Where a conveyor's chain turns back there is no wheel. Its rollers go round a fixed curve, one on each side of the beam, that also slides to set the tension. This part is that curve; 120 a year.

Origin: the curve's nominal centre; x away from the beam, z up.

- Rollers: 16 mm diameter, two per link on each side, 46 mm apart. On the turn their centres keep to radius 139.2. They arrive on tracks at z = ±134.55 that end at x = −64.
- Room across: 24 to 35 mm from the middle plane.
- Key in the beam: 16 × 50, centred at x = −65.
- M8 clamp screws at x = −90 and −40, z = ±50.
- Adjustment: 5 mm either way past key and clamps.
- A bridge to the partner: M8 at x = 12.5, z = ±45.
- A spanner must reach jack nuts and heads at x = 25 to 51, z = ±18.
- Chain load: 600 N.

Rollers at 139.2 mm with a radius of 8 need a running circle of 131.2 mm. That circle lies below the level of the tracks, and a sudden change would jolt each link as it folds. So an arc of 780 mm radius leads from the track's level at x = −58 into the circle, tangent to both.

Rolling wear asks for a hard edge. The cam is laser cut from 450 HB plate, and the running edge and keyway are hard milled in one set-up. That needs no hardening afterwards, so nothing warps. The faces are ground to 9.6 mm, which fits the room across.

The keyway is 60 mm long for the 50 mm key and 16.04 wide, so the cam slides straight. The clamp holes are slots with the same 5 mm each way. A 70 mm hole at x = 45 lets a spanner swing on the jack nuts and heads.

CAD program (CadQuery, mm):

```python
"""Return cam, lying flat: y here is the brief's z, and the thickness rises from the beam-side face at z = 0."""

from math import hypot, radians, sin, sqrt, tan
import cadquery as cq

PITCH = 80
POCKETS = 12
STEP = 360 / POCKETS
PITCH_R = PITCH / 2 / sin(radians(STEP / 2))
APOTHEM = PITCH / 2 / tan(radians(STEP / 2))
ROLLER_D = 16
ROLLER_X, ROLLER_DROP = 23, 12  # side rollers, from the middle of the hinge line
DISC_T = 9.6
RAIL_SEAT_Z = 122
TRACK_Z = PITCH_R - ROLLER_DROP - ROLLER_D / 2
RIM_EDGE = 1.5
PLATE_SCREW = 8
ROLLER_R = hypot(APOTHEM - ROLLER_DROP, ROLLER_X)
TAKE_UP = 5
CAM_R = ROLLER_R - ROLLER_D / 2
CAM_BACK, CAM_BACK_Z, CAM_CORNER = -110, 70, 8
RAMP_R, RAMP_START = 780, -58  # an arc from the track's level to the cam's circle, which carries a link's side rollers as it folds
KEY_X = -65
KEY_L = 50
KEY_W = 16
KEY_PLAY = 0.04
CLAMPS = [(x, z) for x in (-90, -40) for z in (50, -50)]
BRIDGE_T = 25
BRIDGE_SCREW_Z = 45
ACCESS_X = 45
CAM_ACCESS_D = 70
CLEARANCE = {4: 4.5, 5: 5.5, 6: 6.6, 8: 9}


def ramp_ends():
    """Where the cam's ramp takes over from the track, and where it runs into the circle; it is tangent to both."""
    z = TRACK_Z - RAMP_R
    x = -sqrt((RAMP_R - CAM_R) ** 2 - z ** 2)
    share = CAM_R / (CAM_R - RAMP_R)
    return (RAMP_START, z + sqrt(RAMP_R ** 2 - (RAMP_START - x) ** 2)), (x * share, z * share)


horn, blend = ramp_ends()
cam = (
    cq.Workplane("XY")
    .moveTo(CAM_BACK, -CAM_BACK_Z)
    .lineTo(CAM_BACK, CAM_BACK_Z)
    .lineTo(RAMP_START, RAIL_SEAT_Z)
    .lineTo(*horn)
    .radiusArc(blend, RAMP_R)
    .threePointArc((CAM_R, 0), (blend[0], -blend[1]))
    .radiusArc((horn[0], -horn[1]), RAMP_R)
    .lineTo(RAMP_START, -RAIL_SEAT_Z)
    .close()
    .pushPoints([(KEY_X, 0)])
    .slot2D(KEY_L + 2 * TAKE_UP, KEY_W + KEY_PLAY)
    .pushPoints(CLAMPS)
    .slot2D(2 * TAKE_UP + CLEARANCE[PLATE_SCREW], CLEARANCE[PLATE_SCREW])
    .pushPoints([(ACCESS_X, 0)])
    .circle(CAM_ACCESS_D / 2)
    .pushPoints([(BRIDGE_T / 2, s * BRIDGE_SCREW_Z) for s in (1, -1)])
    .circle(CLEARANCE[PLATE_SCREW] / 2)
    .extrude(DISC_T)
)
cam = cam.edges("|Z").edges(">Y or <Y").fillet(RIM_EDGE)
cam = (
    cam.edges("|Z")
    .edges(
        cq.selectors.NearestToPointSelector((RAMP_START, RAIL_SEAT_Z, DISC_T / 2))
        + cq.selectors.NearestToPointSelector((RAMP_START, -RAIL_SEAT_Z, DISC_T / 2))
    )
    .fillet(CAM_CORNER)
)

result = cam
```
